Design the frame from which a gripper hangs. Datum: the middle of its top face, x along the gripped cylinder, y across.

Above, a foot plate fixes with four M10 screws at x = −82 and 58, y = ±55 mm. An M32 × 1.5 conduit gland enters the top at x = −48, y = 102.

The gripper rises from below. Two crossbars, 294 mm long in y, lie at x = ±86 with their tops 38 mm down. Each end takes two M10 screws along y, 48 and 68 mm down. Leave about 1 mm at each end for shims. As the jaws open, two 16 mm screw heads at x = 0, 65.5 mm down, travel out to y = ±152. A valve block needs two M5 threads on the −y side at x = −115.5, 40 and 70 mm down.

The gripper and load weigh 1.2 kN. 120 a year.

The frame needs a top and two sides that reach the crossbars' ends. One folded channel gives all three without welding. It is laser cut from 6.35 mm S235 and folded with an 8 mm inner radius.

Inside, it is 296 mm wide, so shims of about 0.9 mm fill each end and the screws do not pull the walls in. It is 255 mm long and 88 mm deep, which covers the crossbars and leaves room above them for tubes.

Half the weight hangs from each wall, 96 mm outside the foot screws. Across those holes the top bends with 600 × 96 / 1,566 = 37 MPa.

The opening jaws would strike the walls by 4 mm, so each wall has a 22 mm hole for the screw heads. The sheet is thick enough to tap for the gland and the valve block, which saves loose nuts inside.

CAD program (FreeCAD, mm):

```python
"""Tool head. Drawn on its back: the web lies on z = 0."""

import math

import FreeCAD as App
import Part
from FreeCAD import Vector

T6 = 6.35
T10 = 9.53
CLEAR = {4: 4.5, 5: 5.5, 6: 6.6, 8: 9, 10: 11, 12: 13.5, 16: 17.5, 20: 22}  # ISO 273 clearance holes
DROP_FOOT = -663
FOOT_BOLTS = (140, 110)
HEAD_L = 255
HEAD_IN = 296
HEAD_DEEP = 88
HEAD_BEND = 8
HEAD_KEYHOLE = 22
HEAD_TOP, HEAD_W, HEAD_GLAND = DROP_FOOT - T10, HEAD_IN + 2 * T6, (-48, 102)
BED_X = 86
BED_END_SCREWS = (20, 40)
BED_Z = HEAD_TOP - HEAD_DEEP
GRIP_Z = -738


def corners(width, height, x=0, y=0):
    """The four corners of a rectangle about (x, y)."""
    return [(x + a * width / 2, y + b * height / 2) for a in (-1, 1) for b in (-1, 1)]


def folded_line(width, bottom, top, radius):
    """The edges of a U in the YZ plane, with rounded bends."""
    w = width / 2
    k = radius * (1 - math.sqrt(0.5))
    a, b, c = Vector(0, -w, top), Vector(0, -w, bottom + radius), Vector(0, -w + radius, bottom)
    d, e, f = Vector(0, w - radius, bottom), Vector(0, w, bottom + radius), Vector(0, w, top)
    return [
        Part.LineSegment(a, b).toShape(),
        Part.Arc(b, Vector(0, -w + k, bottom + k), c).toShape(),
        Part.LineSegment(c, d).toShape(),
        Part.Arc(d, Vector(0, w - k, bottom + k), e).toShape(),
        Part.LineSegment(e, f).toShape(),
    ]


def channel_section(width, depth, t, bend):
    """A folded channel in the YZ plane: its web lies on z = 0 and its flanges rise."""
    outside = folded_line(width, 0, depth, bend + t)
    inside = folded_line(width - 2 * t, t, depth, bend)
    left, right = [
        Part.LineSegment(Vector(0, side * width / 2, depth), Vector(0, side * (width / 2 - t), depth)).toShape()
        for side in (-1, 1)
    ]
    return Part.Face(Part.Wire(outside + [right] + inside[::-1] + [left]))


def web_hole(diameter, x, y):
    """A cutter through the web."""
    return Part.makeCylinder(diameter / 2, T6 + 2, Vector(x, y, -1))


def flange_holes(diameter, x, z):
    """A cutter through both flanges."""
    return Part.makeCylinder(diameter / 2, HEAD_W + 2, Vector(x, -HEAD_W / 2 - 1, z), Vector(0, 1, 0))


FOOT_SPOTS = corners(*FOOT_BOLTS, -12)  # from the middle of the tool head
CHECK_BLOCK_SCREWS = [(-HEAD_L / 2 + 12, z) for z in (40, 70)]  # along the head, and down from its top
HEAD_SCREWS = [(side * BED_X, BED_Z + z) for side in (-1, 1) for z in BED_END_SCREWS]

section = channel_section(HEAD_W, HEAD_DEEP, T6, HEAD_BEND)
head = section.translated(Vector(-HEAD_L / 2, 0, 0)).extrude(Vector(HEAD_L, 0, 0))

holes = [web_hole(CLEAR[10], x, y) for x, y in FOOT_SPOTS]
holes.append(web_hole(32, HEAD_GLAND[0], -HEAD_GLAND[1]))  # M32 x 1.5 for the conduit
holes += [flange_holes(CLEAR[10], x, HEAD_TOP - z) for x, z in HEAD_SCREWS]
holes.append(flange_holes(HEAD_KEYHOLE, 0, HEAD_TOP - GRIP_Z))  # the piston rods' screws enter these as the jaws open
for x, z in CHECK_BLOCK_SCREWS:
    holes.append(Part.makeCylinder(5 / 2, 2 * T6, Vector(x, HEAD_W / 2, z), Vector(0, -1, 0)))

result = head.cut(holes)
Part.show(result)
```
